The robot's upper arm is a hollow casting, and its cables are laid in through three windows in one flat side. We need a cover for them that keeps out rain and ballast dust.

Coordinates are from the shoulder axis, x toward the elbow. The windows are slots: (275, −8) to (370, −2), half width 42; (590, 20) to (660, 28), half width 46; (830, 48) to (930, 56), half width 50. The arm has M6 threads at (186, −122), (189, 44), (470, −58), (470, 90), (720, −44), (720, 102), (950, −32) and (950, 140).

When the arm folds, a plate on the elbow swings past 35 mm above this face. Nothing may stand higher than 30 mm. The cover moves with the arm, so keep it light. Crews will knock tools against it. Ten a year, and tooling money is short.

One cover closes all three windows, with its rim outside the windows and its eight bosses on the arm's threads. Its outline is waisted along the arm, about 861 × 316 mm. Folded sheet would need many seams to follow that, and a die is out of the question at ten a year. A sand casting in A356 needs only a pattern.

The walls are 6 mm, which pours well at this length and stands up to a dropped tool. The cover is 24 mm high, so the swinging plate clears it by 11. Sides have 1.5° of draft and the top edge is rounded by 8 mm. Toward the shoulder the top slopes down by 10 mm, and a short lip runs along one edge there.

The screws clamp 8 mm of metal at the bottom of deep counterbores, so no head stands proud. After casting, 3 mm are milled off the rim so that it lies flat on the arm. Bare metal alone would let rain creep through that joint, which is 6 mm wide between screws up to 291 mm apart. So a 3 mm bead of liquid gasket goes on the rim before the cover is screwed down, passing each screw hole on its inner side. That leaves the screws on the wet side, and their threads go right through the arm's wall, so they take medium thread lock, which seals them too. Whenever the cover has been off, both faces and the threads are cleaned, and gasket and thread lock are renewed.

The part in FreeCAD (millimetres):

```python
"""Arm cover. x and z count from the shoulder axis, like the brief's pairs; the arm's face is y = -255, and the cover stands out from it toward -y."""

import math
import FreeCAD as App
import Part
from FreeCAD import Vector

STOCK, DRAFT = 3, 1.5  # on faces that are milled after casting or welding; on sand castings


def outline(rounds, y, inset=0):
    """A wire at y, made of arcs (x, z, radius) and their tangents, anticlockwise. A negative radius: hollow."""
    rounds = [(x, z, r - inset) for x, z, r in rounds]
    normals = [math.atan2(bz - az, bx - ax) - math.acos((ra - rb) / math.hypot(bx - ax, bz - az))
               for (ax, az, ra), (bx, bz, rb) in zip(rounds, rounds[1:] + rounds[:1])]

    def rim(k, angle):
        x, z, r = rounds[k % len(rounds)]
        return Vector(x + r * math.cos(angle), y, z + r * math.sin(angle))

    edges = []
    for k, (x, z, r) in enumerate(rounds):
        sweep = (normals[k] - normals[k - 1]) % math.tau - (math.tau if r < 0 else 0)
        edges.append(Part.Arc(rim(k, normals[k - 1]), rim(k, normals[k - 1] + sweep / 2), rim(k, normals[k])).toShape())
        edges.append(Part.LineSegment(rim(k, normals[k]), rim(k + 1, normals[k])).toShape())
    return Part.Wire(edges)


def drafted(rounds, start, end, edge=0, inset=0):
    """An outline carried along y. It narrows toward the end, whose edge may be rounded."""
    narrowed = inset + abs(end - start) * math.tan(math.radians(DRAFT))
    body = Part.makeLoft([outline(rounds, start, inset), outline(rounds, end, narrowed)], True, True)
    if edge:
        body = body.makeFillet(edge, [e for e in body.Edges if all(abs(v.Y - end) < 0.001 for v in e.Vertexes)])
    return body


def rib(a, b, thick, start, end):
    return drafted([(*a, thick / 2), (*b, thick / 2)], start, end, 2)


COVER_WALL = 6


def hood(rounds, rim, top, facet, edge, inset=0):
    """A cover's body from its rim to its top, whose end slopes down from a crease."""
    crease, end, fall = facet
    level = top + inset
    slope = Part.Face(Part.makePolygon([
        Vector(crease, level, -1000), Vector(end, level + fall, -1000),
        Vector(end, top - 1, -1000), Vector(crease, top - 1, -1000), Vector(crease, level, -1000),
    ])).extrude(Vector(0, 0, 2000))
    body = drafted(rounds, rim, level, inset=inset).cut(slope)
    crown = [e for e in body.Edges
             if all(v.Y < level + fall + 0.1 for v in e.Vertexes)
             and any(abs(v.X - crease) > 0.01 for v in e.Vertexes)]
    return body.makeFillet(edge, crown)


def cover_casting(rounds, rim, depth, facet, spots, lip, edge=8):
    wall, r = outline(rounds, 0), SCREW_SINK / 2 + 4.5
    bosses = []
    for x, z in spots:
        root = wall.distToShape(Part.Vertex(x, 0, z))[1][0][0]
        bosses.append(drafted([(x, z, r), (root.x, root.z, r + 1)], rim - depth, rim + STOCK + 1))
    body = hood(rounds, rim + STOCK, rim - depth, facet, edge)
    body = body.fuse(rib(*lip, 10, rim - depth / 2, rim - depth))
    room = hood(rounds, rim + STOCK, rim - depth, facet, edge - COVER_WALL + 1, COVER_WALL)
    return body.cut(room.cut(bosses))


ARM_NEAR = -255
ARM_COVER = ((196, -122, 26), (620, -980, -918), (1005, -16, 26), (1005, 142, 26), (500, 2124, -2018), (385, 70, 30), (200, 44, 26))
ARM_COVER_DEPTH, ARM_COVER_FACET = 24, (387, 170, 10)  # the facet's crease, end and fall
ARM_COVER_LIP = (212, 57), (366, 81)
ARM_COVER_SCREWS = ((186, -122), (189, 44), (470, -58), (470, 90), (720, -44), (720, 102), (950, -32), (950, 140))
SCREW_HOLE, SCREW_SINK, SCREW_GRIP = 6.6, 11, 8  # M6

casting = cover_casting(ARM_COVER, ARM_NEAR, ARM_COVER_DEPTH, ARM_COVER_FACET, ARM_COVER_SCREWS, ARM_COVER_LIP)

# The milled rim takes a 3 mm bead of liquid gasket, led inside the screw holes; thread lock seals the screws
cover = casting.cut(Part.makeBox(870, STOCK + 1, 324, Vector(165, ARM_NEAR, -152)))
holes = []
for x, z in ARM_COVER_SCREWS:
    mouth = Vector(x, ARM_NEAR - ARM_COVER_DEPTH, z)
    holes.append(Part.makeCylinder(SCREW_HOLE / 2, ARM_COVER_DEPTH + 0.5, mouth, Vector(0, 1, 0)))
    holes.append(Part.makeCylinder(SCREW_SINK / 2, ARM_COVER_DEPTH - SCREW_GRIP, mouth, Vector(0, 1, 0)))
cover = cover.cut(holes)

result = cover.removeSplitter()
Part.show(result)
```
